One conductor carries each pole's current straight through a 100 A energy meter. Four go in each meter, 120,000 a year. Datum: the link's middle, on the line between its two clamps.

- Clamps at ±37 mm: a cage 8.5 mm wide inside and 9 long pulls the wire up against the underside, while a screw with a 4 mm tip presses on top with 2,500 N.
- Stops for the ends are 84.05 mm apart at the link's level. Supports at about ±31 mm will be cut to suit the section.
- On three of the four, a ring with a 9.5 mm bore, 12 long, sits 7 mm to one side of the middle. Its centre is 3 mm off the clamp line, and it must slide on from an end.
- Loss at 100 A: under 1.5 W.

Loss decides the section. Copper 7 × 2.5 mm loses about 0.85 W over its length at 100 A, and 7 mm passes through the 8.5 mm cage with room to spare.

The middle steps 3 mm aside to line up with the ring. In a 9.5 mm bore the link has at most 2.2 mm of side play, so a square 3 mm step would jam. The step is therefore a slant from 30.5 to 13 mm either side of the middle, about 10°, which the ring follows. The section narrows there by little more than 1 %.

Both halves are alike, so the ring can sit on either side of the middle and one piece serves every pole.

The link is stamped flat from half-hard strip. Its two long edges are the same line shifted by one width, so blanks shear side by side without scrap. Tumbling takes off the burrs and tin keeps the contact faces from oxidising. The clamping faces stay smooth.

The part in CadQuery (millimetres):

```python
"""Copper link."""

import cadquery as cq

SIDES = (-1, 1)
LINK_W = 7
LINK_T = 2.5
LINK_L = 83.8
JOG, JOG_Y = 3, (13, 30.5)  # the link steps aside, so that the outermost ring clears the meter's side wall


def link_edge(side):
    """One long edge of the link; the other is the same, a width further on."""
    half = [(0, LINK_L / 2), (0, JOG_Y[1]), (JOG, JOG_Y[0])]
    return [(x + side * LINK_W / 2, j * y) for j in SIDES for x, y in half[::-j]]


# The clamping faces are smooth, without serrations
link = (
    cq.Workplane("XY")
    .polyline(link_edge(1) + link_edge(-1)[::-1])
    .close()
    .extrude(LINK_T)
)

result = link
```
